A camera drone stands at the front on two legs, one under each front motor pod. Each leg also closes its pod from below. One design must serve both sides: 120,000 a year.

Datum: the motor axis at the pod's lower face, x toward the leg, z up. The pod is 21.4 mm across outside and 19.0 inside. A shoulder on it, 12 mm along x by 10.4 mm with 3.2 mm corners, is centred at x = 10.2; the leg continues it. Bosses for 1.4 mm screws (heads 2.7 x 1.16 mm) lie at radius 6.8, 60 degrees either side of x, with faces at z = 1.3. Motor screw heads hang down to z = 6.4. An 8.6 mm wide lead channel enters 22 degrees to one side or the other of the point opposite the leg.

The ground is at z = -39.8. A hard landing puts 10 N up the leg and perhaps 5 N sideways. The left leg houses a radio antenna strip, 28 x 3 x 0.6 mm.

An antenna inside rules out metal, and landings call for toughness, so the leg is PC-ABS, injection moulded. It is a hollow tube with 1.2 mm walls, tapering from 12 x 10.4 mm at the shoulder to 8.4 x 8.4 mm at the closed foot. One long core forms the hollow, which takes the strip.

Sideways, 5 N x 38.6 mm = 193 N mm at the tube's top, where the modulus is about 112 mm³ with the rounded corners: 1.7 MPa. The flat flange is the softer place. Inside the pod I add a partial collar and two ribs, 5 mm high, which stay below the motor screws.

The flange is a 1.2 mm disc of the pod's diameter. A lip 1 mm high centres it with 0.1 mm of clearance, and a 14 mm gap in the lip frees the lead channel on either side. Cups sink the screw heads and bear on the bosses. A 1.6 mm hole passes through the inner face, 9 mm down.

The part in build123d (millimetres):

```python
"""Leg."""

import math
from build123d import *

WALL = 1.2
RIB = 1.0
RIB_DRAFT = 0.6
CLEAR_L = 1.9
SINK_L = 3.7
SEAT_L = 5.7
CLEAR_S = 1.6
SINK_S = 3.1
SEAT_S = 5.1
FLOOR_Z = 38.4  # from the ground to the underside of the drone's floor, which is WALL thick
FLOOR_TOP = FLOOR_Z + WALL
ARM_W = 11.0
SHIM = (5.3, 11, 0.2)  # washer between that floor's level and the arm that carries the pod: bore, outside diameter, thickness
POD_R = 10.7
POD_SCREW_R, POD_SCREW_ANGLE = 6.8, 60
COVER_T = 1.1
SUNK = 1.4  # depth of a sunk screw head
LEG_TOP, LEG_FOOT = (10.2, 12, 10.4), (11.4, 8.4, 8.4)  # radius from the motor, length, width
LEG_L = FLOOR_TOP + SHIM[2]
LEG_HOLE_D, LEG_HOLE_Z = 1.6, -9.0  # in the leg's inner face
LEG_RIB, LEG_RIB_H, LEG_COLLAR_END = [(4.8, 2.6), (-5.4, 7.1)], 5.0, 7.2  # stiffen the leg's flange inside the pod


def tan(degrees):
    return math.tan(math.radians(degrees))


def polar(r, degrees):
    return r * math.cos(math.radians(degrees)), r * math.sin(math.radians(degrees))


def shape(points, r=0.0, inset=0.0):
    """A flat outline through (x, y) or (x, y, corner radius), drawn in by inset."""
    corners = [Vector(p[0], p[1]) for p in points]
    radii = [p[2] if len(p) > 2 else r for p in points]
    if sum(a.cross(b).Z for a, b in zip(corners, corners[1:] + corners[:1])) < 0:
        corners, radii = corners[::-1], radii[::-1]
    edges, ends = [], []
    for before, corner, after, radius in zip(corners[-1:] + corners, corners, corners[1:] + corners[:1], radii):
        u, v = (corner - before).normalized(), (after - corner).normalized()
        turn = math.atan2(u.cross(v).Z, u.dot(v))
        inward = Vector(-u.Y - v.Y, u.X + v.X).normalized()
        corner += inward * (inset / math.cos(turn / 2))
        radius = max(radius - inset * math.copysign(1, turn), 0.3) if radius and abs(turn) > 1e-6 else 0
        reach = radius * abs(math.tan(turn / 2))
        ends.append((corner - u * reach, corner + v * reach))
        edges.append([Edge.make_tangent_arc(ends[-1][0], u, ends[-1][1])] if radius else [])
    return Face(Wire([e for arc, a, b in zip(edges, ends, ends[1:] + ends[:1]) for e in (*arc, Edge.make_line(a[1], b[0]))]))


def oblong(w, h, r=0.0, at=(0, 0), inset=0.0):
    x, y = at
    return shape([(x - w / 2, y - h / 2), (x + w / 2, y - h / 2), (x + w / 2, y + h / 2), (x - w / 2, y + h / 2)], r, inset)


def prism(face, z0, z1, draft=0.0, on=Plane.XY):
    """The outline at z0, extruded to z1 and narrowing by the draft."""
    solid = Solid.extrude(face.moved(Pos(0, 0, z0)), (0, 0, z1 - z0))
    if draft:
        solid = solid.draft([f for f in solid.faces() if abs(f.normal_at().Z) < 0.5], Plane((0, 0, z0), z_dir=(0, 0, z1 - z0)), draft)
    return solid.moved(on.location)


def peg(d, at, z0, z1, draft=0.0, on=Plane.XY):
    """A round boss or hole, d across at z0, that narrows toward z1."""
    plane, h = Plane((*at, z0), z_dir=(0, 0, z1 - z0)), abs(z1 - z0)
    solid = Solid.make_cone(d / 2, d / 2 - h * tan(draft), h, plane) if draft else Solid.make_cylinder(d / 2, h, plane)
    return solid.moved(on.location)


def sunk_seat(at, face, seat, large=False, on=Plane.XY):
    """A screw seat sunk from the outer face to the level seat: the cup to add, and the counterbore and hole to cut."""
    cup, sink, clear = (SEAT_L, SINK_L, CLEAR_L) if large else (SEAT_S, SINK_S, CLEAR_S)
    way = math.copysign(1, seat - face)
    return peg(cup, at, seat + way * COVER_T, face, -RIB_DRAFT, on), [peg(sink, at, seat, face - way, -RIB_DRAFT, on), peg(clear, at, seat - way, seat + way * 2 * COVER_T, on=on)]


POD_SCREWS = [polar(POD_SCREW_R, a) for a in (POD_SCREW_ANGLE, -POD_SCREW_ANGLE)]


def leg_section(row, inset=0.0):
    r, long, wide = row
    return oblong(long, wide, 3.2, (r, 0), inset)


def pod_seats():
    return [sunk_seat(at, -WALL, SUNK - WALL) for at in POD_SCREWS]


def pod_lid():
    """The plate that closes a pod from below, with a locating lip that leaves the arm's channel free."""
    with BuildPart() as lid:
        add(peg(2 * POD_R, (0, 0), 0, -WALL))
        chamfer(lid.edges().group_by(Axis.Z)[0], 0.5)
        with BuildSketch():  # locating lip
            Circle(POD_R - WALL - 0.1)
            Circle(POD_R - WALL - 0.1 - RIB, mode=Mode.SUBTRACT)
            Rectangle(2 * POD_R, ARM_W + 3, mode=Mode.SUBTRACT)
        extrude(amount=RIB)
    return lid.part


def leg_tube(inset=0.0):
    levels = ((LEG_TOP, -WALL), (LEG_FOOT, inset - LEG_L))
    with BuildPart() as tube:
        add(Solid.make_loft([Pos(0, 0, z) * leg_section(row, inset).outer_wire() for row, z in levels], True))
        if not inset:
            fillet(tube.edges().group_by(Axis.Z)[0], 1.2)
        add(prism(leg_section(LEG_TOP, inset), -WALL, 0))
    return tube.part


def leg_hole():
    inner = LEG_TOP[0] - LEG_TOP[1] / 2
    return peg(LEG_HOLE_D, (0, LEG_HOLE_Z), inner, inner + 2 * WALL, on=Plane.YZ)


start, end = (Vector(*at) for at in LEG_RIB)
rib = prism(oblong((end - start).length, WALL), 0, LEG_RIB_H, RIB_DRAFT).moved(Plane((start + end) / 2, x_dir=end - start).location)
collar = prism(leg_section(LEG_TOP), 0, LEG_RIB_H, RIB_DRAFT) & prism(oblong(2 * LEG_COLLAR_END, 2 * POD_R), 0, LEG_RIB_H, RIB_DRAFT)
with BuildPart() as leg:
    add([pod_lid(), leg_tube(), collar, rib, rib.mirror(Plane.XZ), *[cup for cup, _ in pod_seats()]])
    add([leg_tube(WALL), leg_hole(), prism(leg_section(LEG_TOP, WALL), 0, LEG_RIB_H, -RIB_DRAFT), *[cut for _, cuts in pod_seats() for cut in cuts]], mode=Mode.SUBTRACT)

result = leg.part
```
